Everything in a 63 kg indoor robot stands on this floor plate, whose underside lies 40 mm above the ground and which passes about 200 N to each of two pivot blocks and 170 N to the front castor's bridge; 20 a year are wanted. From its centre (x sideways, y rearward, mm) it meets M8 posts at ±153, −42/58; M6 pivot blocks at ±110.1, 87/113; an M5 castor bridge at ±74, −190/−226; an M5 battery tray at ±75, ±128; an M5 pillar at 0, −40; M4 brackets at ±100, 151/167 and, on the 45° diagonals, at radii 205.8 and 221.8, with M5 skids at 238 and M5 bumper screws 228 out and 28 to either side. It must clear 150 × 36 wheels centred on ±200, 8, drives 52 wide that dip to its level outboard of ±116, castors sweeping a radius of up to 45 round 0, ±208, and a bumper that can move in to radius 271.

This is a flat plate with many screws, so I laser-cut it from 6 mm S235, drill and tap the threads in a jig, and zinc plate it. Steel of that thickness gives an M5 screw seven turns, and no nuts are needed underneath.

The hardest-worked strip lies between an end of the castor bridge and the nearest post, 184 mm apart: 85 N × 184 mm is 15.6 N m, or 65 MPa in a strip 40 mm wide, against a yield of 235. Between a pivot block and the nearest post, 60 mm apart, 200 N × 60 mm is 12 N m, or 50 MPa in such a strip.

A disc of radius 250 holds every screw and leaves 21 mm to the bumper. Wheels and castors stand in notches that are open to the rim, so the plate lets each come off sideways. The bumper must come off first, and for a wheel also the sensor band on the diagonal brackets: it curves in round the wheel and stops it after 13 mm, and the wheel needs 39 mm to leave its axle. A wheel notch begins 3.5 mm inside the wheel's inner face. A narrower one, 62 mm wide and reaching in to x = 112, lets the drive dip; its 5 mm on either side allow for the drive moving back by up to 4.5 mm as it swings. The castor notches have a radius of 49, which is 4 more than the widest sweep.

The part in CadQuery (millimetres):

```python
"""Base plate; z counts from the floor, 40 below its underside. Wheels and castors stand in open notches, so that the plate lets each come off sideways."""

import math
import cadquery as cq

SPINE_Y = 8  # the wheels' axles and the middle of the four posts lie in this plane
BAND_R = 245
BAND_T = 3
CLEAR = {2.5: 2.9, 3: 3.4, 4: 4.5, 5: 5.5, 6: 6.6, 8: 9}
BASE_R, BASE_Z, BASE_T = 250, 40, 6
WHEEL_D, WHEEL_W, TRACK = 150, 36, 400
AXLE_Y = SPINE_Y
HOUSING_X = 122
HOUSING_W = 52
CASTOR_Y = 208
CASTOR_HOLE = 98
BRIDGE_BOLTS = (148, 36)
ROCKER_HALF = 103
SWING_Y = 100
BUSH_FLANGE = 1
PIVOT_T = 12
PIVOT_BOLTS = 26
PIVOT_X = ROCKER_HALF + BUSH_FLANGE + 0.1
BUMP_STOP_Y = -40
SKID_R = 238
TRAY_BOLTS = (150, 256)
BUFFER_BOLTS = (228, 28)
DIAGONALS = (45, 135, 225, 315)
BRACKET_BOLTS = (-20, -36)
BRACKET_R = BAND_R - BAND_T - 0.2
COIL_X = 100
COIL_Y = 187
POST_X = 153
POST_Y = 50
FAR = 700


def sin(angle):
    return math.sin(math.radians(angle))


def cos(angle):
    return math.cos(math.radians(angle))


def corners(w, h, at=(0, 0)):
    return [(at[0] + a * w / 2, at[1] + b * h / 2) for a, b in ((-1, -1), (1, -1), (1, 1), (-1, 1))]


def turn(point, angle):
    return point[0] * cos(angle) - point[1] * sin(angle), point[0] * sin(angle) + point[1] * cos(angle)


POSTS = corners(2 * POST_X, 2 * POST_Y, (0, SPINE_Y))
BRIDGE_POINTS = corners(*BRIDGE_BOLTS, (0, -CASTOR_Y))
PIVOT_POINTS = corners(2 * PIVOT_X + PIVOT_T, PIVOT_BOLTS, (0, SWING_Y))
SKIDS = [turn((SKID_R, 0), a) for a in DIAGONALS]
BUFFER_POINTS = [turn((BUFFER_BOLTS[0], s * BUFFER_BOLTS[1]), a) for a in DIAGONALS for s in (-1, 1)]
BRACKET_POINTS = [turn((BRACKET_R + b, 0), a) for a in DIAGONALS for b in BRACKET_BOLTS] + [(s * COIL_X, COIL_Y + b) for s in (1, -1) for b in BRACKET_BOLTS]

base = cq.Workplane("XY", origin=(0, 0, BASE_Z))
part = base.circle(BASE_R).extrude(BASE_T)

for s in (-1, 1):
    for start, half in ((TRACK / 2 - WHEEL_W / 2 - 3.5, WHEEL_D / 2 + 3), (HOUSING_X - 10, HOUSING_W / 2 + 5)):
        notch = (
            cq.Workplane("XY", origin=(0, 0, BASE_Z))
            .center(s * (start + FAR) / 2, AXLE_Y)
            .rect(FAR - start, 2 * half)
            .extrude(BASE_T)
            .edges("|Z")
            .fillet(4)
        )
        part = part.cut(notch)
    castor = (
        cq.Workplane("XY", origin=(0, 0, BASE_Z))
        .center(0, s * (CASTOR_Y + FAR) / 2)
        .slot2D(FAR - CASTOR_Y + CASTOR_HOLE, CASTOR_HOLE, 90)
        .extrude(BASE_T)
    )
    part = part.cut(castor)

part = (
    part.edges("|Z")
    .filter(lambda e: abs(math.hypot(e.Center().x, e.Center().y) - BASE_R) < 0.01)
    .fillet(5)
)

for points, d in (
    (POSTS, CLEAR[8]),
    (PIVOT_POINTS, CLEAR[6]),
    (BRIDGE_POINTS + BUFFER_POINTS + SKIDS + corners(*TRAY_BOLTS) + [(0, BUMP_STOP_Y)], 5),
    (BRACKET_POINTS, 4),
):
    drills = cq.Workplane("XY", origin=(0, 0, BASE_Z)).pushPoints(points).circle(d / 2).extrude(BASE_T)
    part = part.cut(drills)

result = part
```
